Cables and an air hose reach a laser cutter's head through a drag chain behind the gantry beam. A support must carry chain and cables along the beam.

Datum: the beam's left end, underside and centre line; x right, y back.

- Beam: 724 mm long, 20 mm wide; M4 threads underneath at x 112, 272, 432, 592.
- Chain: 20 mm wide over its brackets, middle at y 44.5. Its fixed end has M3 screws at x 368 and 377; the lower run lies to the right of it.
- Cables: an 11 mm bundle comes in from the left to the chain; a 7.6 mm one runs on to the right, at y 18. Both need tying down.
- Carriages under the beam reach back to y 27, left of x 92 and right of x 657. A sensor cable must pass forward under the beam beside the right one.
- Limits: a wall at y 66; rail stops 6 mm below the beam.
- 400 a year.

The tray hangs from one edge: its screws are under the beam, and the chain runs 44.5 mm behind them. A rim 10 mm high along the rear stiffens the free edge and keeps the chain from sliding off.

Laser-cut and folded 1.2 mm DC01, powder-coated, is enough for a chain and some cables, and keeps the moving gantry light. With the 4 mm screw heads below it, the sheet stays within the 6 mm over the rail stops.

The tray is as long as the beam, 724 mm, and 66.5 mm wide. Its front 40.5 mm is cut away at both ends to make room for the carriages. On the left the cut is 100 mm long and leaves 8 mm to the carriage. On the right it is 120 mm long and leaves 53 mm, where the sensor cable passes through.

At five places a pair of 5 x 2 mm slots takes a cable tie: three in line with the chain, two along the path of the second bundle. They need no extra parts.

The part in build123d (millimetres):

```python
"""X chain tray. Its upper face is z = 0; the beam's left end is at x = 88, and its centre line at y = 36."""

from build123d import *

SHEET = 1.2
CLEAR = {3: 3.4, 4: 4.5, 5: 5.5, 6: 6.6, 8: 9}
TIE_SLOT = (5, 2)
TIE_BRIDGE = 7
GANTRY_Y, GANTRY_SECTION, GANTRY_ENDS = 36, (20, 35), (88, 812)
X_TRAY_SCREW_X = (200, 360, 520, 680)
CHAIN_SCREWS = (-24, -15)
X_CHAIN_Y = 80.5
X_CHAIN_FIXED = 480
X_TRAY_TIES = [(x, X_CHAIN_Y) for x in (130, 250, 370)]
MOTOR_LEAD_TIES = [(x, 54) for x in (510, 650)]
CUT = Mode.SUBTRACT


def pair(span, mid=0):
    return [mid - span / 2, mid + span / 2]


def grid(us, vs):
    return [(u, v) for u in us for v in vs]


def outline(points):
    """A polygon; a third number rounds that corner."""
    turning = sum(a[0] * b[1] - b[0] * a[1] for a, b in zip(points, [*points[1:], points[0]]))
    with BuildSketch() as sketch:
        Polygon(*[p[:2] for p in (points if turning > 0 else points[::-1])], align=None)
        for u, v, radius in (p for p in points if len(p) == 3):
            fillet(sketch.vertices().sort_by_distance((u, v, 0))[0], radius)
    return sketch.sketch


def circles(points, d):
    with BuildSketch() as sketch:
        with Locations(*points):
            Circle(d / 2)
    return sketch.sketch


def rectangles(points, width, height, radius=0):
    with BuildSketch() as sketch:
        with Locations(*points):
            RectangleRounded(width, height, radius) if radius else Rectangle(width, height)
    return sketch.sketch


def slots(points, length, width, angle=0):
    with BuildSketch() as sketch:
        with Locations(*points):
            SlotOverall(length, width, rotation=angle)
    return sketch.sketch


def shifted(points, distance):
    """The line through the points, moved to its left."""
    ways = [(Vector(b[:2]) - Vector(a[:2])).normalized() for a, b in zip(points, points[1:])]
    moved = []
    for p, a, b in zip(points, [ways[0], *ways], [*ways, ways[-1]]):
        mitre = (a + b) * (distance / (1 + a.dot(b)))
        moved.append((p[0] - mitre.Y, p[1] + mitre.X))
    return moved


def folded(points, thick=SHEET):
    """The section of a bent sheet that lies to the left of the points. The inside radius is one thickness, or a point's third number."""
    other = shifted(points, thick)
    near, far = [points[0]], [other[0]]
    for a, p, b, q in zip(points, points[1:], points[2:], other[1:]):
        radius = p[2] if len(p) == 3 else thick
        left = (p[0] - a[0]) * (b[1] - p[1]) > (p[1] - a[1]) * (b[0] - p[0])
        near.append((*p[:2], radius + thick * left))
        far.append((*q, radius + thick * (not left)))
    return outline([*near, points[-1], other[-1], *far[::-1]])


def pad(axis, sketch, start, end, mode=Mode.ADD):
    """Extrudes a sketch between two stations of an axis. The sketch is in y, z for "x"; x, z for "y"; x, y for "z"."""
    plane, way = {"x": (Plane.YZ, Vector(1, 0, 0)), "y": (Plane.XZ, Vector(0, 1, 0)), "z": (Plane.XY, Vector(0, 0, 1))}[axis]
    extrude(Pos(way * min(start, end)) * (plane * sketch), abs(end - start), dir=way, mode=mode)


def pocket(axis, sketch, start, end):
    pad(axis, sketch, start, end, CUT)


def drill(axis, points, d, start, end):
    pocket(axis, circles(points, d), start, end)


def block(xs, ys, zs, mode=Mode.ADD):
    pad("z", rectangles([(sum(xs) / 2, sum(ys) / 2)], abs(xs[1] - xs[0]), abs(ys[1] - ys[0])), *zs, mode)


def tie_bridges(points, angle):
    """Pairs of slots for cable ties in a sheet under z = 0; the cables run at that angle."""
    for point in points:
        pocket("z", Pos(*point) * Rot(0, 0, angle) * slots(grid([0], pair(TIE_BRIDGE)), *TIE_SLOT), -SHEET, 0)


front, edge = GANTRY_Y - GANTRY_SECTION[0] / 2, X_CHAIN_Y + 12
with BuildPart() as part:
    pad("x", folded([(front, -SHEET), (edge, -SHEET), (edge, 10)]), *GANTRY_ENDS)
    for span in zip(GANTRY_ENDS, (X_TRAY_SCREW_X[0] - 12, X_TRAY_SCREW_X[-1] + 12)):
        block(span, (front, X_CHAIN_Y - 14), (-SHEET, 0), CUT)
    drill("z", grid(X_TRAY_SCREW_X, [GANTRY_Y]), CLEAR[4], -SHEET, 0)
    drill("z", grid([X_CHAIN_FIXED + u for u in CHAIN_SCREWS], [X_CHAIN_Y]), CLEAR[3], -SHEET, 0)
    tie_bridges(X_TRAY_TIES + MOTOR_LEAD_TIES, 0)

result = part.part
```
